This is the sprung catch that holds a 125 g cabinet relay on its rail. Datum in mm: x from mid-width, y back from the rail's front face, z up from the unit's bottom.

- Rail: lower flange y 0 to 1, lower edge at z 27.7. It must be held without rattle and snap in when the unit is pushed home.
- Guides on the case: bed at y -0.4, side walls at x ±8.25, lips from y 2.4 outside x ±6.7.
- Post on the bed: z 7.3 to 9.5, from the left wall to x 3.4, standing out to y 2.6. It seats the spring and limits the travel, 2.8 downward.
- Spring: 2.8 across, 12 long when fitted on the post at x 0; 5.6 N, rising 3.7 N/mm.
- Release: flat screwdriver from below, up to 100 N against the stop.
- A pulled wire can load the catch rearwards with 80 N.
- 60 °C; 50,000 a year.

It has to slide dry and return every time, so it is moulded in acetal. The body is 13 mm wide and 4.5 mm thick, with 2.2 mm wings that run under the lips.

The rear of the nose is a 45 degree ramp, which the flange pushes down as the unit is rocked home. The face that holds the flange slopes by 15 degrees, so the nose wedges instead of leaving play. It tightens 0.5 mm below the upper stop, with 1.7 mm of overlap, where the spring gives 7.5 N: up to 7.5 / tan 15° = 28 N on the flange before friction. Against 80 N the wedge relies on friction, which needs a test.

A 3 mm deep groove, 5 mm high, takes the 2.2 mm post and leaves 2.8 mm of travel. The spring's pocket opens into it.

The screwdriver's eye is 5 × 1.8 mm. The 2.3 × 2.2 mm bar under it sees about 32 MPa with 100 N on its middle.

CAD program (OpenSCAD, mm):

```openscad
// Slider. Passes the rail's lower flange with a 45 degree lead-in, then wedges it onto the seat; y from the face that runs on the housing

$fn = 96;

HEIGHT = 90;
MID = HEIGHT / 2;
RAIL = 35;
FLANGE = 1;
SEAT_Y = 94;
RECESS = 35.4;
RAIL_TOP = MID + RECESS / 2;
RAIL_LOW = MID - RECESS / 2;
SLIDER_W = 13;
SLIDER_T = 4.5;
WING_W = 16;
WING_T = 2.2;
SLIDER_Y = 93.9;
CATCH = 2.2;
NOSE_LAND = 1.9;
TRAVEL = 2.8;
WEDGE = 15;  // angle of the nose
WEDGE_BACK = 0.5;  // how far short of its stop it wedges the flange
LIP_Y = SLIDER_Y + WING_T + 0.3;
EYE_W = 5;
EYE_H = 1.8;
EYE_Z = 3.2;
EYE_TAB = 5.8;
POST_X = 3.4;  // tip of the spring's post
POST_Z = 9.5;  // top of the post
POST_T = 2.2;  // thickness of the post
POCKET = 3;  // width and depth of the spring's pocket
SPRING_L = 12;
EYE_R = 0.4;
eps = 0.01;

edge = RAIL_TOP - RAIL;
gap = SEAT_Y + FLANGE - LIP_Y + WING_T;
slope = tan(WEDGE);
top = edge + 0.2;
tip = edge + CATCH;

function wedge_y(z) = gap + slope * (z - edge - WEDGE_BACK);
mouth = wedge_y(tip - 0.3);
root = wedge_y(top);

module block(xs, ys, zs) {
    translate([xs[0], ys[0], zs[0]])
        cube([xs[1] - xs[0], ys[1] - ys[0], zs[1] - zs[0]]);
}

module body() {
    rotate([90, 0, 90])
        linear_extrude(SLIDER_W, center = true)
            polygon([
                [0, 0], [WING_T, 0], [WING_T, EYE_TAB], [SLIDER_T, EYE_TAB],
                [SLIDER_T, tip - SLIDER_T + NOSE_LAND], [NOSE_LAND, tip],
                [mouth + 0.3, tip], [mouth, tip - 0.3], [root, top], [0, top],
            ]);
    block([-WING_W / 2, WING_W / 2], [0, WING_T], [0, top]);
}

module eye() {
    translate([0, SLIDER_T, EYE_Z])
        rotate([90, 0, 0])
            linear_extrude(SLIDER_T + eps)
                offset(r = EYE_R)
                    square([EYE_W - 2 * EYE_R, EYE_H - 2 * EYE_R], center = true);
}

module slider() {
    difference() {
        body();

        // the spring's pocket
        block([-POCKET / 2, POCKET / 2], [-eps, POCKET], [POST_Z, POST_Z + SPRING_L]);

        // groove for the post; its flanks are the stops
        block([POST_X + 0.3 - WING_W, POST_X + 0.3], [-eps, POCKET], [POST_Z - POST_T, POST_Z + TRAVEL]);

        // cored out
        core_top = RAIL_LOW - 1.5;
        for (core = [[-4, 2.4, 12], [4, 2.4, 12], [0, POCKET, 2.7]]) {
            x = core[0];
            width = core[1];
            height = core[2];
            block([x - width / 2, x + width / 2], [-eps, POCKET], [core_top - height, core_top]);
        }

        eye();
    }
}

slider();
```
